In the nose of a drone, two sealed electronics boxes sit as a second storey above two others. Design the floor they stand on.

Datum: the middle of the floor; x across, y fore and aft. It rests on four hexagon pillars, 5.5 mm across flats, with M3 threads in their tops at (±70, ±26). The boxes are 50 × 44 mm and centred at x = ±34. Each has two ears 3 mm thick, with 3.4 mm holes at y = ±27. The camera's lead, 4 mm thick with a 10 mm plug, has to pass from the lower storey to the upper between the boxes.

The boxes weigh 70 g each and give off 2 W and 4 W in still air at up to 40 °C. Rotor vibration is constant. Below the floor there is no room to hold a nut once the lower boxes are in. 300 a year.

With no room for nuts, the floor has to hold the boxes' screws itself. I use 3 mm 5052 sheet with M3 threads, one diameter deep. An M3 × 6 screw through a 3 mm ear just fills them. Metal also spreads the 6 W from the boxes, which a plastic floor would hold in.

The outline is 152 × 66 mm with 6 mm corners. That leaves 6 mm beyond the pillar centres at the sides and 6 mm beyond the ear screws front and back. The pillar holes are 3.4 mm clearance holes, so the four screws go in even if the pillars stand slightly off.

The boxes leave 18 mm between them. A slot there, 11 mm wide and 40 mm long with round ends, lets the plug through and takes the lead. Left bare, its edge would stand only 3.5 mm from a lead in the middle, and could chafe it through as the rotors shake it. So I line the slot with push-on nylon edging for 3 mm sheet, 1 mm thick, with lips no deeper than 3 mm, as the boxes begin 3.5 mm from the slot. The edging is toothed, to bend round the slot's ends at a radius of 5.5 mm. That leaves 9 mm for the lead, so the plug goes through before the edging is pushed on. The plate stays flat, so the laser makes it in one go and only the four threads are added.

The part in CadQuery (millimetres):

```python
"""Upper tray."""

import cadquery as cq

BOTH = (1, -1)
CLEAR = {3: 3.4, 4: 4.5, 5: 5.5, 6: 6.6, 8: 8.5}
TRAY_T = 3
TRAY_POSTS = [(sx * 70, sy * 26) for sx in BOTH for sy in BOTH]
MODULE_X = 34
MODULE_EAR = 27
MODULE_SCREWS = [(sx * MODULE_X, sy * MODULE_EAR) for sx in BOTH for sy in BOTH]

tray = (
    cq.Workplane("XY")
    .box(152, 66, TRAY_T, centered=(True, True, False))
    .edges("|Z")
    .fillet(6)
)
tray = tray.cut(cq.Workplane("XY").pushPoints(TRAY_POSTS).circle(CLEAR[3] / 2).extrude(TRAY_T))
tray = tray.cut(cq.Workplane("XY").pushPoints(MODULE_SCREWS).circle(3 / 2).extrude(TRAY_T))
tray = tray.cut(cq.Workplane("XY").slot2D(40, 11, 90).extrude(TRAY_T))  # for the camera's lead; lined with push-on nylon edging

result = tray
```
